A crossbeam hangs in a test rig and carries a carriage that a hydraulic cylinder throws from side to side. This part is the crossbeam's backbone, welded onto its bottom plate.

Datum: top of the bottom plate, above the carriage's middle position; x along the beam, z up.
- With a 10 mm cap on each end it must span x = -1,060 to 1,440.
- Openings in the plate begin at y = ±275 and stay free.
- Fixed beams pass overhead at z = 380.
- The cylinder thrusts with 106 kN along x, at x = 1,270 and z = -228. Beyond x = 630 nothing else supports the beam.
- A pad of 240 x 350 mm on top, at x = 275, takes the reaction.
- Vertical actuators at y = ±330 can each push or pull with 20 kN, independently of each other.
- One a year.

The cylinder pushes well below the beam, so bending rules. A 400 x 250 x 10 mm box in S355 has its middle 353 mm above the thrust. That makes 106 x 0.353 = 37 kN m in the overhang. Over a section modulus of 1.05 million mm³ this is 36 N/mm², and the thrust itself adds 9. The bottom plate's help is not counted.

One actuator pushing while the other pulls twists the beam with 2 x 20 x 0.33 = 13.2 kN m. A closed box takes this at about 7 N/mm², where an open section would wind up.

The width holds the 350 mm pad between its webs and stays 75 mm clear of the openings. For one piece, stock section is the obvious source: it is sawn square at 2,480 mm. A 7 mm hole in one side vents it while the caps are welded on.

The part in CadQuery (millimetres):

```python
"""Spine, drawn on end: z runs along the beam from the brief's x = -1,050, x is the brief's y, and y points up from mid-height."""

import cadquery as cq

VENT_D = 7
SPINE = (400, 250, 10, 20)
SPINE_X = (-1060, 1440)
BOX_END_T = 10


def hollow_section(section, length):
    """A box section (width, height, wall, corner radius) from z = 0 up, with a vent for welding."""
    width, height, wall, r = section
    outer = cq.Workplane("XY").rect(width, height).extrude(length).edges("|Z").fillet(r)
    inner = (
        cq.Workplane("XY")
        .rect(width - 2 * wall, height - 2 * wall)
        .extrude(length)
        .edges("|Z")
        .fillet(r - wall)
    )
    vent = (
        cq.Workplane("YZ", origin=(-width / 2, 0, length / 2))
        .circle(VENT_D / 2)
        .extrude(wall)
    )
    return outer.cut(inner).cut(vent)


result = hollow_section(SPINE, SPINE_X[1] - SPINE_X[0] - 2 * BOX_END_T)
```
